This part ties together the two side rails of a server drive tray and carries its latch and handle hinge. Measure from a point 3 mm ahead of the drive's front, on its centreline and at the tray's mid-height: x right, y rearward, z up. The rails' walls have inner faces at x = ±51.5 (the left one at -53.5 above mid-height), and their 0.8 mm feet turn in with outer faces at z = ±11.55. The feet have 1.8 mm holes at (-48.2, -4.3), (-46.4, -8.4) and (48, -4.3); the right wall has two at y = -4.3, z = ±2.2. The hinge pin stands at (45.2, -8.3), 2.5 mm thick in the upper flange and 2 mm in the lower; the handle's spring leans on the web at x = 39, z = 4.5. The open handle stops at y = -12, right of x = 46.4, with about 115 N above and below. Above and below, eight spring fingers 5.6 mm wide, at 11 mm pitch from x = -40.25, are pressed down onto it in a 27.2 mm opening. The latch is held by 2.2 mm screws through the web at x = -23.4, z = ±7.9, and by barbs 3.6 mm wide that catch in the flanges at (-34.75, -5.9); the upper flange shuts in its 2 mm pin at (-19, -5.5). A third such screw, at x = 31, z = 0, holds a plastic vent wall, pierced like the web, to the web's front. Two light pipes pass inside the left wall, between x = -53.5 and -51.5, z = 1.2 and 6.6. Cooling air, 0.6 l/s, passes through holes of 5 mm at most. 200,000 a year.

A channel open to the front takes the feet inside its flanges and leaves room for latch and hinge. It is 0.8 mm galvanised steel from a progressive die, 24.7 mm high and 11 mm deep.

The web has 57 hexagonal holes, 3.7 mm across flats and 4.3 mm across corners. With 6.0 cm² open, the air passes at 1 m/s.

At the right end a tab 10 mm high folds forward to lie on the rail's wall. Each flange has an ear there, reaching to y = -12, that stops the handle: 115 N on 2.3 x 0.8 mm, the flat beside its rounded corner, is 63 MPa.

The flanges have windows under the spring fingers. A pressed finger's tail dips below the flange's surface and would strike solid metal. Rivet holes in the flanges are countersunk, so that the heads lie flush under the spring strip and the bay.

The part in FreeCAD (millimetres):

```python
"""Cross member."""

import FreeCAD as App
import Part
from FreeCAD import Vector
from math import cos, radians

MID = 13.6  # middle of the front above the rails' undersides
CHANNEL_H, CHANNEL_D = 12.35, 11  # the front's channel: half its height, depth
SHEET, BEND_R, CORNER = 0.8, 0.8, 0.5
PLAY = 0.2
DRIVE_ROOM = 102
SEAT_H = 0.5
INSIDE = DRIVE_ROOM / 2 + SEAT_H  # half the width between the rails
FOOT_H = CHANNEL_H - SHEET
NECK_X = 49.7
LEFT_RIVETS, RIGHT_RIVET = [(48.2, -4.3), (46.4, -8.4)], (48, -4.3)  # from the middle outward
FOOT_RIVETS = [*[(-x, y) for x, y in LEFT_RIVETS], RIGHT_RIVET]
TAB_RIVETS = [(-4.3, MID - 2.2), (-4.3, MID + 2.2)]
RIVET_HOLE = 1.8
RIVET_SINK = 2.8
CHANNEL_LEFT, WEB_LEFT, CHANNEL_RIGHT, PIPE_GAP_TOP = -53.5, PLAY - INSIDE, NECK_X - PLAY, 8.4
TAB_H = 5  # half the height of the tab at the web's right end
EAR_FRONT, EAR_BACK, EAR_ROOT, EAR_STOP = -12, -2.2, 43.5, 48.7  # the flanges' ears stop the open lever
FINGERS = [-40.25 + 11 * k for k in range(8)]
WINDOW_FRONT = -8.7
WINDOW_BACK = -3.2
BARB_Y = -6.2
FLANGE_WINDOWS = [(x - 3.2, x + 3.2, WINDOW_FRONT, -6.4 if k == 2 else WINDOW_BACK) for k, x in enumerate(FINGERS)] + [(*FINGERS[:2], BARB_Y, WINDOW_BACK)]
HEX_AF, HEX_PITCH, HEX_ROW, HEX_X, HEX_FIELD = 3.7, 4.8, 4.15, -12.5, 9.1
VENTS = [(HEX_X + HEX_PITCH * (k + row % 2 / 2), row * HEX_ROW) for row in range(-2, 3) for k in range(9)]
HINGE_HEX_X, LEG_CELL = 36.6, (0, 1)
VENTS += [(HINGE_HEX_X + HEX_PITCH * (k + row % 2 / 2), row * HEX_ROW) for row in range(-2, 3) for k in range(3 - row % 2) if (k, row) != LEG_CELL]
HOUSING_SCREWS, VENT_SCREW = [(-23.4, -7.9), (-23.4, 7.9)], (31, 0)
SCREWS = [*HOUSING_SCREWS, VENT_SCREW]
SCREW_HOLE = 2.5
PIVOT_X = 45.2
PIVOT_Y = -8.3
PIN_D = 2.5
PIN_TAIL = 2
PIN_PLAY = 0.1
PIN_HOLES = [(1, PIN_D + PIN_PLAY), (-1, PIN_TAIL + PIN_PLAY)]  # above and below; the pin's shoulder stands on the lower foot

X, Y, Z = Vector(1, 0, 0), Vector(0, 1, 0), Vector(0, 0, 1)


def round_edges(shape, radius, direction, chosen=lambda middle: True):
    """Fillet the straight edges along a direction, those with a chosen middle."""
    edges = [
        edge
        for edge in shape.Edges
        if isinstance(edge.Curve, Part.Line)
        and abs(edge.Curve.Direction.dot(direction)) > 0.999
        and chosen(edge.CenterOfMass)
    ]
    return shape.makeFillet(radius, edges)


def hexagon(x, z):
    """A vent hole; the field's edge cuts those of the outer rows short."""
    r, half = HEX_AF / 2 / cos(radians(30)), HEX_AF / 2
    corners = [(x + half, z - r / 2), (x + half, z + r / 2), (x, z + r), (x - half, z + r / 2), (x - half, z - r / 2), (x, z - r)]
    return [(u, max(-HEX_FIELD, min(HEX_FIELD, v))) for u, v in corners if abs(v) < HEX_FIELD + r / 2]


def web_holes(screws):
    holes = []
    for vent in VENTS:
        points = [Vector(x, -2 * SHEET, z) for x, z in hexagon(*vent)]
        outline = Part.makePolygon(points + points[:1])
        holes.append(Part.Face(outline).extrude(Vector(0, 4 * SHEET, 0)))
    for x, z in screws:
        holes.append(Part.makeCylinder(SCREW_HOLE / 2, 4 * SHEET, Vector(x, -2 * SHEET, z), Y))
    return holes


def channel(half_height, depth, thickness):
    """The channel, with the gap at its left end that the rail and its light pipes pass."""
    length = CHANNEL_RIGHT - CHANNEL_LEFT
    inside_h = half_height - thickness
    inside = Part.makeBox(length, depth - thickness, 2 * inside_h, Vector(CHANNEL_LEFT, -depth, -inside_h))
    inside = round_edges(inside, BEND_R, X, lambda p: p.y > -depth / 2)
    gap = Part.makeBox(
        WEB_LEFT - 2 * CHANNEL_LEFT,
        4 * depth,
        PIPE_GAP_TOP + 2 * MID,
        Vector(2 * CHANNEL_LEFT, -2 * depth, -2 * MID),
    )
    gap = round_edges(gap, CORNER, Y)
    body = Part.makeBox(length, depth, 2 * half_height, Vector(CHANNEL_LEFT, -depth, -half_height))
    body = round_edges(body, BEND_R + thickness, X, lambda p: p.y > -depth / 2)
    body = body.cut(inside).cut(gap)
    body = round_edges(body, CORNER, Z, lambda p: p.y < -depth + 0.01)
    return body.cut(web_holes(SCREWS))


EAR = [(EAR_ROOT, -CHANNEL_D), (EAR_STOP, EAR_FRONT), (INSIDE, EAR_FRONT), (INSIDE, EAR_BACK), (EAR_ROOT, EAR_BACK)]

ear_outline = Part.makePolygon([Vector(x, y, FOOT_H) for x, y in EAR + EAR[:1]])
ear = Part.Face(ear_outline).extrude(Vector(0, 0, SHEET))
ear = round_edges(ear, CORNER, Z, lambda p: p.x > INSIDE - 0.01)
member = channel(CHANNEL_H, CHANNEL_D, SHEET).fuse(ear).fuse(ear.mirror(Vector(0, 0, 0), Z))
member = member.removeSplitter()

for x0, x1, y0, y1 in FLANGE_WINDOWS:
    window = Part.makeBox(x1 - x0, y1 - y0, 2 * MID, Vector(x0, y0, -MID))
    member = member.cut(round_edges(window, CORNER, Z))

# The tab bends forward from the web's right end
tab_corner = Vector(CHANNEL_RIGHT, -CHANNEL_D, -TAB_H)
tab_inside = Part.makeBox(INSIDE - SHEET - CHANNEL_RIGHT, CHANNEL_D - SHEET, 2 * TAB_H, tab_corner)
tab_inside = round_edges(
    tab_inside, BEND_R, Z, lambda p: p.x > CHANNEL_RIGHT + 0.01 and p.y > -CHANNEL_D / 2
)
tab_rivets = [
    Part.makeCylinder(RIVET_HOLE / 2, 2 * SHEET, Vector(INSIDE - 1.5 * SHEET, u, v - MID), X)
    for u, v in TAB_RIVETS
]
tab = Part.makeBox(INSIDE - CHANNEL_RIGHT, CHANNEL_D, 2 * TAB_H, tab_corner)
tab = round_edges(
    tab, BEND_R + SHEET, Z, lambda p: p.x > CHANNEL_RIGHT + 0.01 and p.y > -CHANNEL_D / 2
)
tab = tab.cut(tab_inside).cut(tab_rivets)
member = member.fuse(tab).removeSplitter()

for side in (1, -1):
    for x, y in FOOT_RIVETS:
        place, inward = Vector(x, y, side * CHANNEL_H), Vector(0, 0, -side)
        hole = Part.makeCylinder(RIVET_HOLE / 2, 2 * SHEET, place, inward)
        sink = Part.makeCone(RIVET_SINK / 2, 0, RIVET_SINK / 2, place, inward)
        member = member.cut(hole.fuse(sink))

for side, d in PIN_HOLES:
    pin_hole = Part.makeCylinder(d / 2, 4 * SHEET, Vector(PIVOT_X, PIVOT_Y, side * FOOT_H - 2 * SHEET))
    member = member.cut(pin_hole)

result = member.removeSplitter()
Part.show(result)
```
